- Upright front of a machine's lift-up hood, below its curved window. Operators raise the hood by a handle on it.
- Datum: centre line, cabinet front plane, floor.
- Hood cheeks: steel side plates with inner faces 414 to each side and front edges 30 in front of the plane. They carry the fascia by its ends.
- Window frame: a curved 1.5 mm steel sheet that stands on the fascia's top at height 1,299.9, between 23 and 25 in front of the plane, and is welded there.
- Doors below: top edge at 1,095, faces 30 in front of the plane. Keep a 4 mm seam.
- Supports for the closed hood begin 9 behind the plane; stay clear of them.
- Handle: two M4 screws 268 apart, height 1,125.
- Load: about 25 N at the handle, an estimate.
- Needed: 300 a year, for a clean room.

The fascia joins two cheeks, carries the foot of the window frame and takes the handle. A single bent sheet does all three: 1.5 mm DC01, laser cut, folded twice and powder coated after the hood is welded.

The face is 828 mm long, which fits between the cheeks, and 201 mm high. A plain sheet of that size would flex under the hand, so it has a lip along both edges.

The top lip is 16 mm deep. Its bend takes up the first 3 mm, so the window frame lands on the flat part behind, with about 9 mm left for the weld. The lower lip is 28 mm deep and ends 11 mm before the hood's supports.

The handle's two 4.5 mm holes lie only 26 mm above the lower edge. The pull therefore enters next to the deeper lip, where the sheet is stiffest, and not in the middle of the face.

The model, in build123d:

```python
"""Hood fascia."""

import math
from typing import NamedTuple
from build123d import *

RIGHT, REAR, UP = (1, 0, 0), (0, 1, 0), (0, 0, 1)
HERE = Location()
CAP = "ISO4762"
BUTTON = "ISO7380"
SUNK = "ISO10642"
CLEARANCE = {2: 2.4, 3: 3.4, 4: 4.5, 5: 5.5, 6: 6.6, 8: 9, 10: 11, 12: 13.5}
CAP_HEAD = {2: 3.8, 3: 5.5, 4: 7, 5: 8.5, 6: 10, 8: 13, 10: 16, 12: 18}


def facing(point, way, x=None):
    """The place at point whose z axis runs along way."""
    return Location(Plane(point, z_dir=way, x_dir=x))


def grid(xs, ys, zs):
    xs, ys, zs = ([v] if isinstance(v, (int, float)) else v for v in (xs, ys, zs))
    return [(x, y, z) for x in xs for y in ys for z in zs]


def pair(apart, middle=0):
    return (middle - apart / 2, middle + apart / 2)


def polar(radius, angle, about=(0, 0)):
    return (about[0] + radius * math.cos(math.radians(angle)), about[1] + radius * math.sin(math.radians(angle)))


class Screws(NamedTuple):
    """One screwed joint. The heads bear at seats, sink under the face; grip is the thickness that they clamp. On moving bodies they are set in thread locker."""

    size: int
    length: float
    grip: float
    seats: tuple
    sink: float
    head: str

    def at(self, *places):
        return self._replace(seats=tuple(place * seat for place in places for seat in self.seats))


def screws(size, length, grip, way, points, sink=0, head=CAP):
    return Screws(size, length, grip, tuple(facing(point, way) * Pos(0, 0, -sink) for point in points), sink, head)


DARK_HALF = 420
PROUD = 30
HOOD_SEAM = 1097
CROWN = 1580
SHEET, SEAM = 1.5, 2
PILLAR_IN = DARK_HALF + 1
HOOD_R = 680
HOOD_CROWN_Y = 520
CHEEK_T = 4
HOOD_CENTRE = (HOOD_CROWN_Y, CROWN - HOOD_R)
HOOD_SWEEP = math.degrees(math.acos(-(HOOD_CROWN_Y + PROUD) / HOOD_R))  # where the arc meets the fascia
FASCIA_Z = (HOOD_SEAM + SEAM, polar(HOOD_R, HOOD_SWEEP, HOOD_CENTRE)[1])
HOOD_GAP = 3
HOOD_IN = PILLAR_IN - HOOD_GAP - CHEEK_T
HOOD_HANDLE = 312
HOOD_HANDLE_AT = Pos(0, -PROUD, 1125)


def handle_screws(length):
    return screws(4, 6, SHEET, REAR, grid(pair(length - 44), SHEET, 0), head=BUTTON)


def span(size):
    return pair(size) if isinstance(size, (int, float)) else tuple(sorted(size))


def outline(points):
    """A sketch through (u, v) or (u, v, corner radius)."""
    with BuildSketch() as sketch:
        with BuildLine():
            Polyline(*(point[:2] for point in points), close=True)
        make_face()
        for u, v, r in (point for point in points if len(point) == 3):
            fillet(sketch.vertices().sort_by_distance((u, v, 0))[0], r)
    return sketch.sketch


def prism(sketch, x=None, y=None, z=None, mode=Mode.ADD):
    """A sketch extruded along the axis that is given; it is drawn in the other two, in their order."""
    lo, hi = span(x or y or z)
    plane, way = (Plane.YZ.offset(lo), RIGHT) if x else (Plane.XZ.offset(-lo), REAR) if y else (Plane.XY.offset(lo), UP)
    extrude(plane * sketch, amount=hi - lo, dir=way, mode=mode)


def folded(points, t=SHEET, r=None):
    """The section of a sheet that lies to the left of a path, bent at an inside radius of r or one thickness."""
    path, r = [Vector(*point) for point in points], r or t
    ways = [(b - a).normalized() for a, b in zip(path, path[1:])]
    near, far = [], []
    for point, a, b in zip(path, ways[:1] + ways, ways + ways[-1:]):
        other = point + Vector(-a.Y - b.Y, a.X + b.X) * (t / (1 + a.dot(b)))
        turn = a.cross(b).Z
        radii = ((), ()) if abs(turn) < 1e-6 else ((r + t,), (r,)) if turn > 0 else ((r,), (r + t,))
        near.append((point.X, point.Y, *radii[0]))
        far.append((other.X, other.Y, *radii[1]))
    return outline(near + far[::-1])


def drill(*joints, at=HERE):
    """Clearance holes, counterbores and countersinks for these screws, in a piece that lies at at."""
    tools = []
    for s in joints:
        for seat in s.seats:
            plane, d = Plane(at.inverse() * seat), CLEARANCE[s.size]
            tools.append(Solid.make_cylinder(d / 2, s.grip, plane.offset(-s.grip)))
            if s.sink:
                tools.append(Solid.make_cylinder((CAP_HEAD[s.size] + (1 if s.size > 3 else 0.5)) / 2, s.sink, plane))
            if s.head == SUNK:
                deep = 1.12 * s.size - d / 2
                tools.append(Solid.make_cone(d / 2, 1.12 * s.size, deep, plane.offset(-deep)))
    add(tools, mode=Mode.SUBTRACT)


with BuildPart() as fascia:
    prism(folded([(-PROUD + 16, FASCIA_Z[1]), (-PROUD, FASCIA_Z[1]), (-PROUD, FASCIA_Z[0]), (-SEAM, FASCIA_Z[0])]), x=2 * HOOD_IN)
    drill(handle_screws(HOOD_HANDLE).at(HOOD_HANDLE_AT))

result = fascia.part
```
